A torch mount has a greased joint that tilts when the torch hits something. The gap between its fixed and moving halves must be closed against spatter and dust. Heights run from the end of the fixed body, toward the torch.
- The fixed body is 37 mm round from height -17 to 0, with a 0.8 mm chamfer round its end. A 24 mm ring stands 2 mm out of its end.
- The moving stem is 25 mm round from height 8 to 25.5, where a 34 mm head begins.
- The stem tilts 7° any way about a point at height -11.5, and can retreat 3.5 mm.
- Band clamps 7 mm wide hold the cover on both rounds.
- It must not noticeably stiffen a joint that trips at 5 N m.
- It goes onto the fixed body first; stem and head are one piece, and the stem is then pushed in through its free end.
- 1,000 a year.

The cover has to flex in every direction and stand sparks for a while, so I mould it in chloroprene, pressed round a mandrel between two jaws and stripped off with air.

It is 42 mm long, from height -16.5 to the head. The large cuff is 37 mm inside with a 3.5 mm wall, and the small one 25 mm inside with 2.5 mm. These walls are thick enough for a band to bite into. Beads and raised edges beside the band seats keep the clamps from walking off.

Between the cuffs the rubber drops to a valley of 33 mm and rises again to a fold of about 40 mm. The wall at the valley is 1.7 mm, so the fold takes the tilt and the retreat by bending and not by stretching. A step inside the large cuff rests on the end of the body and sets the depth when the fitter slides it on. The body's chamfer takes 0.8 mm of the step's width, so a step in to 35 mm, 1 mm wide, would bear on only 0.2 mm of the flat. This one goes in to 33 mm, which gives it 1.2 mm to rest on. The added torque should be measured.

The part in CadQuery (millimetres):

```python
"""Bellows.

Its z runs from its lower edge, at height -16.5, toward the torch. HEIGHT, CLAMP_Z and BELLOWS_Z
count from the mount's far end, 97 below the end of the fixed body.
"""

import cadquery as cq

HEIGHT = 145
FLANGE_H = 45
BODY_D = 37
BODY_H = 52
CLAMP_H = 22.5
CLAMP_Z = HEIGHT - CLAMP_H
STEM_D = 25
BELLOWS_Z = 80.5
BELLOWS_H = CLAMP_Z - BELLOWS_Z
CUFF_D, CUFF_BEAD_D, SMALL_CUFF_D, FOLD_D, FOLD_Z = 44, 45, 30, 40.5, 25.5
VALLEY_D, VALLEY_Z, BELLOWS_WALL = 33, 20.2, 1.7
BODY_TOP = FLANGE_H + BODY_H - BELLOWS_Z
BELLOWS_OUTSIDE = [(CUFF_BEAD_D, 0, -0.6), (CUFF_BEAD_D, 1.4), (CUFF_D, 1.9), (CUFF_D, 9.1), (CUFF_D + 0.6, 9.5), (CUFF_D + 0.6, BODY_TOP + 1, -3.2),
                   (VALLEY_D, VALLEY_Z - 1, -0.9), (VALLEY_D, VALLEY_Z + 0.8, -1), (FOLD_D + 2.6, FOLD_Z, -3), (SMALL_CUFF_D, 30.3, -0.6),
                   (SMALL_CUFF_D, 38.1), (SMALL_CUFF_D + 1.4, 38.6), (SMALL_CUFF_D + 1.4, 39.6), (SMALL_CUFF_D, 40.3), (SMALL_CUFF_D, BELLOWS_H, -0.5)]
BELLOWS_INSIDE = [(BODY_D, 0, -0.6), (BODY_D, BODY_TOP), (VALLEY_D, BODY_TOP), (VALLEY_D - 2 * BELLOWS_WALL, VALLEY_Z - 2.3, -1.5),  # the step reaches in past the body's chamfer
                  (VALLEY_D - 2 * BELLOWS_WALL, VALLEY_Z + 1.6, -2), (FOLD_D - 2.4, FOLD_Z, -1.3), (STEM_D, 30, -1.5), (STEM_D, BELLOWS_H, -0.5)]


def half_section(outside, inside):
    """The section of a round piece, from its two outlines."""
    corners = outside + inside[::-1]
    outline = cq.Wire.makePolygon([cq.Vector(d / 2, z, 0) for d, z, *_ in corners], close=True)
    section = cq.Sketch().face(outline)
    for d, z, *edge in corners:
        if edge:
            corner = section.reset().vertices(cq.selectors.NearestToPointSelector((d / 2, z, 0)))
            section = corner.chamfer(edge[0]) if edge[0] > 0 else corner.fillet(-edge[0])
    return section.reset()


bellows = (
    cq.Workplane("XZ")
    .placeSketch(half_section(BELLOWS_OUTSIDE, BELLOWS_INSIDE))
    .revolve(360, (0, 0, 0), (0, 1, 0))
)

result = bellows
```
